- Base of a swivelling mist cannon, on a robot's flat deck.
- Datum: the swivel axis at deck level, x toward the robot's middle, y forward.
- The cannon's fixed shaft ends in a flange, 76 mm across, whose underside sits 69 mm above the deck. It has six M4 threads on a 60 mm circle and a 5 mm pin, 3 mm proud, at radius 33 on the +x side, midway between two threads.
- Deck screws: four M6 from below, at x = -48 and 144, y = ±47.
- Liquid valve: M16 x 1.5, entering from the front at x = 0, 30 mm up. Its tube turns upward on the axis, through the shaft.
- Cable socket: 24 x 26 mm and 20 mm high, at x = 96, with a 16 mm stem and two M4 screws 34 mm apart along x. Its leads loop inside the base and rise with the tube.
- The cannon's arm sweeps round, with its lowest screw heads almost 82 mm above the deck.
- A 100 N push acts 464 mm up.
- 20 a year.

The push tips the base with 46 Nm. Over screws 94 mm apart that is about 250 N on each of two M6, which is little, but any give here swings the mist. A block milled from 6061 is stiff and needs only three set-ups; a welded box would have to be machined afterwards anyway.

The block is 218 x 120 x 76 mm. Its top has a 7 mm deep recess of 76.1 mm that centres the flange. Below it 9 mm of metal remains over an 80 mm well, from which the six M4 screws are driven. A 30 mm passage on the axis lets tube and leads through.

Toward the robot's middle the top steps down to 59 mm. The socket then ends at 79 mm, almost 3 mm under the sweeping arm; on the full height it would be struck.

Underneath, a pocket 51 mm deep with 8 mm walls gives the leads room to loop. Its corners have a 35 mm radius and leave solid metal for M6 threads 14 mm deep.

CAD program (OpenSCAD, mm):

```openscad
// Pedestal left.

$fn = 192;
eps = 0.01;

LEAD_IN = 0.5;
BUTTON_D = 16;
DECK_TOP = 627;
PLATE_T = 5;
PEDESTAL_Z = DECK_TOP + PLATE_T;
PEDESTAL_X = [-61, 157];
PEDESTAL_W = 120;
PEDESTAL_H = 76;
PEDESTAL_R = 15;
STEP_X = 70;
STEP_H = 59;
PEDESTAL_WALL = 8;
POCKET_R = 35;
POCKET_H = 51;
WELL_D = 80;
WELL_H = 60;
PASSAGE_D = 30;
PEDESTAL_SCREWS = [for (x = [-48, 144], y = [-47, 47]) [x, y]];
PEDESTAL_THREAD = 14;
PORT_Z = 30;
CONNECTOR_X = 96;
CONNECTOR_PITCH = 34;
FLANGE_D = 76;
FLANGE_PCD = 60;
MOUNT_Z = 19;
STOP_R = 33;
STOP_PIN_D = 5;
ARM_Z = 716;
CORE_T = 4;
SEAT_H = ARM_Z + CORE_T - MOUNT_Z - PEDESTAL_Z;
CLEAR_M4 = 4.5;
PITCH_M6 = 1;
SIDES = [-1, 1];

// Points on a pitch circle.
function ring(pcd, count, first = 0) =
    [for (k = [0 : count - 1])
        pcd / 2 * [cos(first + k * 360 / count), sin(first + k * 360 / count)]];

CONNECTOR_SCREWS = [for (k = SIDES) [k * CONNECTOR_PITCH / 2, 0]];
FLANGE_SCREWS = ring(FLANGE_PCD, 6, 30);

x0 = PEDESTAL_X[0];
x1 = PEDESTAL_X[1];
half = PEDESTAL_W / 2;
wall = PEDESTAL_WALL;
seat = SEAT_H;
r = FLANGE_D / 2 + 0.05;

// A block between the given x, y and z limits, with rounded upright edges.
module block(x, y, z, r) {
    translate([0, 0, z[0]])
        linear_extrude(z[1] - z[0])
            offset(r = r)
                translate([x[0] + r, y[0] + r])
                    square([x[1] - x[0] - 2 * r, y[1] - y[0] - 2 * r]);
}

module holes(d, span, spots = [[0, 0]]) {
    for (p = spots)
        translate([p[0], p[1], span[0]])
            cylinder(d = d, h = span[1] - span[0]);
}

// Tapped holes up from the underside, drilled three pitches deeper.
module blind_threads(d, pitch, depth, spots) {
    holes(d, [-eps, depth], spots);
    holes(d - pitch, [-eps, depth + 3 * pitch], spots);
}

difference() {
    block([x0, x1], [-half, half], [0, PEDESTAL_H], PEDESTAL_R);

    translate([STEP_X, -half - 1, STEP_H])
        cube([x1 - STEP_X + 1, PEDESTAL_W + 2, PEDESTAL_H - STEP_H + 1]);
    block([x0 + wall, x1 - wall], [wall - half, half - wall], [-eps, POCKET_H], POCKET_R);
    holes(WELL_D, [-eps, WELL_H]);
    rotate_extrude()
        polygon([
            [0, seat],
            [r, seat],
            [r, PEDESTAL_H - LEAD_IN],
            [r + LEAD_IN, PEDESTAL_H],
            [r + LEAD_IN, PEDESTAL_H + eps],
            [0, PEDESTAL_H + eps]
        ]);
    holes(PASSAGE_D, [-eps, seat + eps]);
    holes(CLEAR_M4, [-eps, seat + eps], FLANGE_SCREWS);
    holes(STOP_PIN_D + 0.2, [-eps, seat + eps], [[STOP_R, 0]]);
    blind_threads(6, PITCH_M6, PEDESTAL_THREAD, PEDESTAL_SCREWS);
    translate([0, half + eps, PORT_Z])
        rotate([90, 0, 0])
            cylinder(d = BUTTON_D, h = wall + 1 + eps); // M16 x 1.5
    holes(BUTTON_D, [POCKET_H - eps, STEP_H + eps], [[CONNECTOR_X, 0]]);
    holes(4, [POCKET_H - eps, STEP_H + eps], [for (p = CONNECTOR_SCREWS) [CONNECTOR_X + p[0], p[1]]]);
}
```
